- Supports the free end of a stage's drive screw, which turns at 600 rpm.
- All sizes from the base's end face, centreline and underside.
- Bearing: 17 mm outside, 6 wide, axis 24 up. It starts 0.5 beyond the end face; the shaft's end is 9.5 beyond it.
- The screw and base expand differently by about 0.1 mm, and the bearing must be free to follow.
- Base: two M5 threads at ±28, 15 deep, and two 4 mm dowels at ±18, standing out 5; all 5.8 up.
- Plates on the guide rails' ends begin 36.9 either side of the centreline.
- Load: under 10 N across the bearing and no thrust.
- Indoors, light dust; 100 needed a year.

With under 10 N on the bearing, position matters here and strength doesn't. The bearing must also slide, so its 17 mm seat is a plain bore right through, with no shoulder to stop it. Seat and dowel holes are milled in one set-up, which puts the screw's axis at its height over the dowels. They have 0.5 mm lead-ins on the side that is pushed on.

The block is 6061-T6, anodised with the bore masked. At 69.85 mm wide it passes between the rail-end plates with 2 mm on each side. At 39 mm high it leaves 6.5 mm above the bearing.

It is 15.9 mm thick, so the shaft's end stays 6.4 mm inside. Counterbores sink the M5 heads. An M5 x 20 screw then has 9.3 mm in the base.

The part in build123d (millimetres):

```python
"""End block. z = 0 is the face that meets the base."""

from build123d import *

CLEARANCE = {2.5: 2.7, 4: 4.5, 5: 5.5, 6: 6.6}
COUNTERBORE = {4: (8, 4.4), 5: (9.5, 5.2), 6: (11, 6.3)}  # diameter, depth
DOWEL_SLIP = 4.05
LEAD_IN = 0.5
END_M, END_X, END_Z = 5, 28, 5.8  # screws into the base's end face
DOWEL_X = 18
AXIS_Z = 24
END_BLOCK_W, END_BLOCK_H, END_BLOCK_T, END_BLOCK_CORNER = 69.85, 39, 15.9, 2.8
FLOATING_BEARING = (17, 6, 9.5)
SIDES = (-1, 1)
END_SCREWS = [(side * END_X, END_Z) for side in SIDES]
END_DOWELS = [(side * DOWEL_X, END_Z) for side in SIDES]


def chamfered(left, right, low, high, corners):
    """A rectangle's outline, anticlockwise from the lower left, with those chamfers on its corners."""
    a, b, c, d = corners
    points = [(left, low + a), (left + a, low), (right - b, low), (right, low + b), (right, high - c), (right - c, high), (left + d, high), (left, high - d)]
    return list(dict.fromkeys(points))


END_BLOCK_OUTLINE = chamfered(-END_BLOCK_W / 2, END_BLOCK_W / 2, 0, END_BLOCK_H, (0, 0, END_BLOCK_CORNER, END_BLOCK_CORNER))


def counterbored(m):
    """A hole that sinks a socket cap screw, at each current location."""
    CounterBoreHole(CLEARANCE[m] / 2, COUNTERBORE[m][0] / 2, COUNTERBORE[m][1])


def rims(part, *diameters):
    """The part's circular edges of those diameters."""
    return part.edges().filter_by(GeomType.CIRCLE).filter_by(lambda e: any(abs(2 * e.radius - d) < 0.005 for d in diameters))


with BuildPart() as block:
    with BuildSketch():
        Polygon(*END_BLOCK_OUTLINE, align=None)
        with Locations((0, AXIS_Z)):
            Circle(FLOATING_BEARING[0] / 2, mode=Mode.SUBTRACT)
        with Locations(*END_DOWELS):
            Circle(DOWEL_SLIP / 2, mode=Mode.SUBTRACT)
    extrude(amount=END_BLOCK_T)
    chamfer(rims(block, FLOATING_BEARING[0], DOWEL_SLIP).group_by(Axis.Z)[0], LEAD_IN)
    with Locations(Plane.XY.offset(END_BLOCK_T)):
        with Locations(*END_SCREWS):
            counterbored(END_M)

result = block.part
```
